The front of our mini quadcopter's fuselage needs a removable top cover that also holds the tilting camera between two cheeks.

Measure in mm from the rotor-pattern centre, z up from the ground, nose toward −y.

- Below: the frame's edge at z 25.3, its deck at z 19.2, and 1.4 screws rising at (±11.3, −47).
- Behind: the upper shell starts at y −6.8. Its underside on the centre line is at z 37.6. The two skins must run on flush, 29.8 wide, and the cover's rear edge must not lift.
- Beside: the upper shell also runs forward along both flanks to y −46.5, where it joins the rotor guards. Its edge lies at x ±15.0 at the rear and ±14.0 in front, and must be flush with the cover too. The frame has no edge under this joint.
- Camera pod: 17.4 wide, pivot axis at y −42.5, z 25.3, trunnions 3 in diameter reaching x ±11; the frame has the lower halves of their bearings. It sweeps a radius of 14.1. On each trunnion a rubber ring of 1.0 cord needs 0.3 of squeeze against your cheek.
- An upright circuit card, x ±10 at y −26.6, has its top edge at z 32.2 and must not rise.

Expect head-on bumps into walls. We build 200,000 a year.

The rubber rings set the cheeks. With a pod 8.7 mm to each side and a cord squeezed to 0.7 mm, the faces lie at x ±9.4. The squeeze pushes the cheeks apart, so each 0.9 mm cheek wall has two ribs behind it. Half bearings of 3.2 mm close over the trunnions; the frame has the other halves.

The cover is injection moulded in polypropylene, which takes bumps well, with a straight pull and walls of 0.8 mm. Ahead of the pockets, a boss 2.8 mm long fills each cheek from wall to wall and gives its screw a 3.8 mm deep pilot. Solid from there to the nose, the cheeks would be about 4 mm thick, five times the walls, and would sink on the visible nose and slow every shot. So they are cored from below ahead of the screws, down to walls of about 0.8 mm. Above the pilots the bosses stay solid, as the sloping flank leaves no room for a deeper core. They are up to 2.8 mm thick there, so they still set the cooling time, and a faint sink may show on the flank beside each.

The roof stops at y −33.3. Its lower edge is about 15 mm from the pivot, so the pod passes with 0.8 mm to spare.

At the rear, two tabs reach under the upper shell and keep the edge down without more screws. Two legs stand on the frame's deck and carry the rear of the flanks level with the upper shell, as the frame has no edge there. Two small ribs end 0.1 mm above the circuit card and hold it in place.

CAD program (CadQuery, mm):

```python
"""Nose cover."""

import math
import cadquery as cq

WALL = 0.8  # PP shells
SHUT_DRAFT = 3  # on the edges of windows and notches, where the mould's halves shut on each other
ROTOR_X, ROTOR_Y = 40, 27
BORE_R = 23
KEEL_Z, FLOOR_Z, THROAT_Z, SEAM_Z, RIM_Z = 14.6, 18.4, 23.3, 25.3, 27
DECK_Z = FLOOR_Z + WALL
RIM_BEVEL = 0.6
GUSSET_Y = 46.5
WING_ROOT_X = 10.5
BLEND = 5
WEB_STEP = 15
WEB_ROWS = [(110, 4.3, 29), (125, 4.3, 31), (140, 4.6, 36), (155, 6, 35), (170, 8, 31), (185, 10, 31), (200, 12, 33),
            (215, 13.5, 39), (230, 11.5, 39), (245, 6.8, 32), (260, 4.5, 29), (275, 4.3, 29), (290, 4.3, 31), (305, 4.3, 29)]
HULL_ROWS = [(-54, 13.3, 10.3, 35.8, 36.3), (-28, 14.4, 11, 37.3, 38.1), (-2, 14.6, 11, 36.9, 38.3), (24, 14.6, 10.9, 34.6, 36.1), (50, 14.2, 9, 30.4, 31)]
NOSE_EDGE = [(-39, 38.9), (-43.5, 37.2), (-47.7, 35.6), (-50.9, 33), (-52.6, 29), (-53, 25.3), (-52.7, 21), (-51.8, 18.8)]
NOSE_FLANK = [(-36, 37.5), (-41, 34.8), (-45, 32.6), (-48.3, 30.4), (-50, 27.8), (-50.4, 25.3), (-50.2, 21.5), (-49.8, 19.3)]
CHIN_Y = -43.3
NOTCH_X, NOTCH_Y = 9.4, -33.3
COVER_Y = -7
COVER_EDGE = [(13.9, -60), (13.9, -47.5), (14.3, -40), (14.7, -27), (14.9, COVER_Y)]
COVER_TAB_X, COVER_LEG_Y = 4.5, -12
PILOT_D = 1.1
BOSS_D = 2.8
CHEEK_SCREW = (11.3, -47)
PIVOT_Y = -42.5
TRUNNION_D = 3
CHEEK_RIB_YS = (-39.8, -35)
VIDEO_X, VIDEO_Y, VIDEO_H, VIDEO_PLAY = 10, -26.6, 13, 0.1


def slab(x0, x1, y0, y1, z0, z1, draft=0):
    """A block from its root at z0 to its tip at z1, which is smaller by the draft."""
    width, depth, lean = abs(x1 - x0), abs(y1 - y0), abs(z1 - z0) * math.tan(math.radians(draft))
    root = cq.Workplane("XY", origin=((x0 + x1) / 2, (y0 + y1) / 2, z0)).rect(width, depth)
    if not draft:
        return root.extrude(z1 - z0)
    return root.workplane(offset=z1 - z0).rect(width - 2 * lean, depth - 2 * lean).loft(ruled=True)


def paired(*spots):
    return [(side * x, y) for x, y in spots for side in (1, -1)]


def station(y):
    """The fuselage's section at y, on a fair curve through its rows."""
    weights = [math.prod((y - b[0]) / (a[0] - b[0]) for b in HULL_ROWS if b is not a) for a in HULL_ROWS]
    return [sum(w * row[k] for w, row in zip(weights, HULL_ROWS)) for k in range(1, 5)]


def web_row(bearing):
    rows = [WEB_ROWS[0], *WEB_ROWS, WEB_ROWS[-1], WEB_ROWS[-1]]
    k, t = divmod(min(max(bearing - WEB_ROWS[0][0], 0) / WEB_STEP, len(WEB_ROWS) - 1), 1)
    weights = ((1 - t) ** 3, 3 * t ** 3 - 6 * t * t + 4, -3 * t ** 3 + 3 * t * t + 3 * t + 1, t ** 3)
    return [sum(w * row[i] for w, row in zip(weights, rows[int(k):])) / 6 for i in (1, 2)]


def wing_z(x, y):
    """Height of the skin over the rear left guard: its bell mouth, blended into the fuselage's flank."""
    dx, dy = x - ROTOR_X, y - ROTOR_Y
    bell = web_row(math.degrees(math.atan2(dy, dx)) % 360)[0]
    z = RIM_Z - (RIM_Z - THROAT_Z) * max(1 - (math.hypot(dx, dy) - BORE_R) / bell, 0) ** 2
    base, shoulder, high, _ = station(y)
    flank = SEAM_Z + 0.6 * (base + 0.5 - x) * (high - SEAM_Z) / (base - shoulder)
    return max(z, flank) + max(BLEND - abs(z - flank), 0) ** 2 / (4 * BLEND)


def wing_section(bearing, wall):
    c, s, start, reach = math.cos(math.radians(bearing)), math.sin(math.radians(bearing)), BORE_R - 0.3, web_row(bearing)[1]
    points = []
    for k in range(13):
        r = start + (reach - start) * k / 12
        x, y = ROTOR_X + r * c, ROTOR_Y + r * s
        slopes = [(wing_z(x + dx, y + dy) - wing_z(x - dx, y - dy)) / 0.02 for dx, dy in ((0.01 * c, 0.01 * s), (-0.01 * s, 0.01 * c))]
        points.append(cq.Vector(x, y, wing_z(x, y) - wall * math.hypot(1, *slopes)))
    under = [cq.Vector(p.x, p.y, FLOOR_Z) for p in (points[-1], points[0])]
    spline = cq.Edge.makeSpline(points, parameters=list(range(13)))
    return cq.Wire.assembleEdges([spline, *cq.Wire.makePolygon([points[-1], *under, points[0]]).Edges()])


def wing_outline(inset, z):
    """The web's root and gusset in plan, out to just beyond the cover's edge."""
    x, y = WING_ROOT_X - inset / 4, GUSSET_Y - inset
    return cq.Wire.makePolygon([(x, 5, z), (16, 5, z), (16, y, z), (x, y, z)], close=True)


def upper_wing(wall=0):
    """The web of the front guards beside the fuselage; with a wall, the room under it."""
    if wall:
        steps = ((wall, DECK_Z), (wall + 0.1, RIM_Z - RIM_BEVEL), (wall + RIM_BEVEL + 0.1, RIM_Z + 0.1), (wall + 1.2, 39))
    else:
        steps = ((0, SEAM_Z), (0.02, RIM_Z - RIM_BEVEL), (RIM_BEVEL + 0.1, RIM_Z + 0.1), (1.2, 39))
    plan = cq.Solid.makeLoft([wing_outline(*step) for step in steps], True)
    skin = cq.Solid.makeLoft([wing_section(bearing, wall) for bearing in range(95, 321, 5)])
    web = cq.Workplane(obj=skin).intersect(cq.Workplane(obj=plan))
    return web.mirror("XZ").mirror("YZ", union=True)


def hull_section(y, wall):
    base, shoulder, high, crown = station(y)
    lean = (base - shoulder) / (high - SEAM_Z)
    base, high, crown = base - wall * math.hypot(1, lean), high - wall, crown - wall
    shoulder, keel = base - lean * (high - SEAM_Z), base - 0.3
    roof = cq.Edge.makeThreePointArc(cq.Vector(-shoulder, high), cq.Vector(0, crown), cq.Vector(shoulder, high))
    sides = cq.Wire.makePolygon([(shoulder, high, 0), (base, SEAM_Z, 0), (keel, KEEL_Z - 3, 0), (-keel, KEEL_Z - 3, 0), (-base, SEAM_Z, 0), (-shoulder, high, 0)])
    face = cq.Face.makeFromWires(cq.Wire.assembleEdges([roof, *sides.Edges()]))
    face = face.fillet2D(1.1 - wall, [v for v in face.Vertices() if v.Y > high - 0.01])
    return face.outerWire().moved(cq.Location(cq.Plane.named("XZ", (0, y, 0))))


def nose_section(x, profile):
    points = [cq.Vector(x, *p) for p in profile]
    rest = [points[-1], (x, CHIN_Y, KEEL_Z), (x, 60, KEEL_Z), (x, 60, 45), (x, -25, 45), points[0]]
    spline = cq.Edge.makeSpline(points, parameters=list(range(len(points))))
    return cq.Wire.assembleEdges([spline, *cq.Wire.makePolygon(rest).Edges()])


def hull(wall=0):
    """The fuselage; with a wall, the room in it, which runs out at the nose."""
    body = cq.Workplane(obj=cq.Solid.makeLoft([hull_section(y, wall) for y in range(-54, 51, 13)]))
    if wall:
        return body
    nose = cq.Solid.makeLoft([nose_section(x, p) for x, p in ((-14.8, NOSE_FLANK), (-10, NOSE_EDGE), (10, NOSE_EDGE), (14.8, NOSE_FLANK))], True)
    return body.intersect(cq.Workplane(obj=nose))


def notch(back, z0):
    """The camera's bay between the cheeks, which opens upward."""
    lean = math.tan(math.radians(0.7))
    return slab(-NOTCH_X - lean * (z0 - SEAM_Z), NOTCH_X + lean * (z0 - SEAM_Z), -60, back, z0, 42, -0.7)


def cross_pin(d, half):
    return cq.Workplane("YZ", origin=(-half, PIVOT_Y, SEAM_Z)).circle(d / 2).extrude(2 * half)


def cover_zone():
    edge = [*COVER_EDGE, *[(-x, y) for x, y in COVER_EDGE[::-1]]]
    return cq.Workplane("XY", origin=(0, 0, SEAM_Z)).polyline(edge).close().extrude(20)


def cheek_pockets(front, z0, z1, back_by=0):
    rows = ((z0, NOTCH_X + 0.9, front), (z1, NOTCH_X + 0.9 + 0.12, front + back_by))
    pocket = cq.Solid.makeLoft([cq.Wire.makePolygon([(x, y, z), (20, y, z), (20, NOTCH_Y + 2, z), (x, NOTCH_Y + 2, z)], close=True) for z, x, y in rows], True)
    return cq.Workplane(obj=pocket).mirror("YZ", union=True)


def cheek_cores(outer, inner):
    """The room ahead of the cheeks' screw bosses; the hull, moved back and down, leaves a wall at the nose."""
    block = slab(NOTCH_X + 0.9, 20, -60, CHEEK_SCREW[1] - BOSS_D / 2, SEAM_Z - 1, 32.5, 0.6)
    return inner.intersect(block).intersect(outer.translate((0, WALL + 0.1, -WALL))).mirror("YZ", union=True)


def nose_room():
    """Behind the notch the cover is a plain shell; beside it each cheek is a pocket."""
    shell = slab(-20, 20, NOTCH_Y - 1, 0, 20, 45, SHUT_DRAFT)
    return shell.union(cheek_pockets(CHEEK_SCREW[1] + BOSS_D / 2, SEAM_Z - 1, 32.5, 0.2))


def cover_tabs():
    """Two tabs that reach under the upper shell."""
    top = station(COVER_Y + 2)[3] - WALL - 0.55
    x0, x1 = COVER_TAB_X - 1.5, COVER_TAB_X + 1.5
    tab = slab(x0, x1, COVER_Y - 1, COVER_Y + 2, top - WALL, top)
    tab = tab.union(slab(x0, x1, COVER_Y - 1, COVER_Y - 0.1, top, top + 0.7))
    return tab.mirror("YZ", union=True)


outer, inner = hull(), hull(WALL)
top_skin = outer.intersect(slab(-20, 20, -60, 60, SEAM_Z, 45)).union(upper_wing())
room = inner.union(upper_wing(WALL)).intersect(nose_room())

legs = [slab(side * 12, side * 13.2, COVER_LEG_Y - 0.6, COVER_LEG_Y + 0.6, 36, DECK_Z, 0.5) for side in (1, -1)]
# Ribs behind the cheeks' walls, and two that hold the video module down
ribs = [slab(side * (NOTCH_X + 0.4), side * 12.9, y - 0.5, y + 0.5, 34, SEAM_Z - 0.5, 0.6) for side in (1, -1) for y in CHEEK_RIB_YS]
ribs += [slab(x - 0.45, x + 0.45, y - 1.5, y + 1.5, 39, DECK_Z + VIDEO_H + VIDEO_PLAY, 0.6) for x, y in paired((VIDEO_X - 3, VIDEO_Y))]
for stiffener in legs + ribs:
    room = room.cut(stiffener)

cover = (
    top_skin.intersect(cover_zone())
    .cut(room)
    .cut(notch(NOTCH_Y, FLOOR_Z))
    .cut(cross_pin(TRUNNION_D + 0.2, NOTCH_X + 1.5))
    .cut(cheek_cores(outer, inner))
)
for leg in legs:
    cover = cover.union(leg.intersect(slab(-20, 20, -20, 0, 0, SEAM_Z + 3)))
cover = cover.union(cover_tabs())
pilots = cq.Workplane("XY", origin=(0, 0, SEAM_Z)).pushPoints(paired(CHEEK_SCREW)).circle(PILOT_D / 2).extrude(3.8)

result = cover.cut(pilots)
```
